This arm joins the worm shaft of a dividing head to the spring plunger by which the user turns it. The plunger must reach hole circles of different radius.

- The shaft is 13.97 mm in diameter, with two flats 9.97 mm apart. The flats are 10 mm long, from a shoulder to the shaft's end.
- An M6 screw in the shaft's end, with a 20 mm washer, must clamp the arm against that shoulder.
- The plunger's sleeve has a seat 14.05 mm in diameter and 11 mm long. It must stand square and never work loose.
- The plunger's axis must be settable from 27 to 44 mm from the shaft's axis, without taking the arm off.
- The hand pushes with up to 80 N at the plunger, either way round.
- The machine table limits everything to 62 mm from the shaft's axis.
- Coolant and chips reach it all day.
- 1,500 are needed each year.

To reach every circle, the arm slides on the shaft's own flats. A 10 mm slot fits over them, so one feature both guides the arm and drives the shaft. Its round ends have their centres 22 and 50 mm from the plunger. The shaft's axis stops 4.5 mm short of those centres, which gives 26.5 to 45.5 mm of setting.

The arm is milled from S235 bar and zinc plated. Mild steel is enough: 80 N at 45.5 mm is 3.6 Nm, and over an arm of about 6.5 mm that puts 560 N on half of each flat, or about 11 MPa on average.

It is 11 mm thick, 1 mm more than the flats are long, so the washer presses on the arm and not on the shaft's end. The width of 26 mm leaves 8 mm beside the slot and carries the whole washer.

The sleeve presses into a reamed 14 mm hole with 0.05 mm of interference. Between hole and slot there is 10 mm of solid steel. With the plunger furthest out, the arm's end sweeps 58.5 mm from the shaft.

The part in OpenSCAD (millimetres):

```openscad
// Crank arm. The origin is on the plunger's axis, in the face that meets the shaft's shoulder; the shaft's slot lies toward -X.

$fn = 96;

CRANK_T = 11;
CRANK_W = 26;
FLATS = 10;
CRANK_SLOT = [22, 50];
BARREL_D = 14;
CHAMFER = 0.5;
eps = 0.01;

module slot(x1, x2, d, h) {
    hull()
        for (x = [x1, x2])
            translate([x, 0, 0])
                cylinder(d = d, h = h);
}

module arm_blank() {
    hull() {
        slot(-CRANK_SLOT[1], 0, CRANK_W - 2 * CHAMFER, CRANK_T);
        translate([0, 0, CHAMFER])
            slot(-CRANK_SLOT[1], 0, CRANK_W, CRANK_T - 2 * CHAMFER);
    }
}

difference() {
    arm_blank();

    translate([0, 0, -eps])
        slot(-CRANK_SLOT[1], -CRANK_SLOT[0], FLATS, CRANK_T + 2 * eps);

    translate([0, 0, -eps])
        cylinder(d = BARREL_D, h = CRANK_T + 2 * eps);
}
```
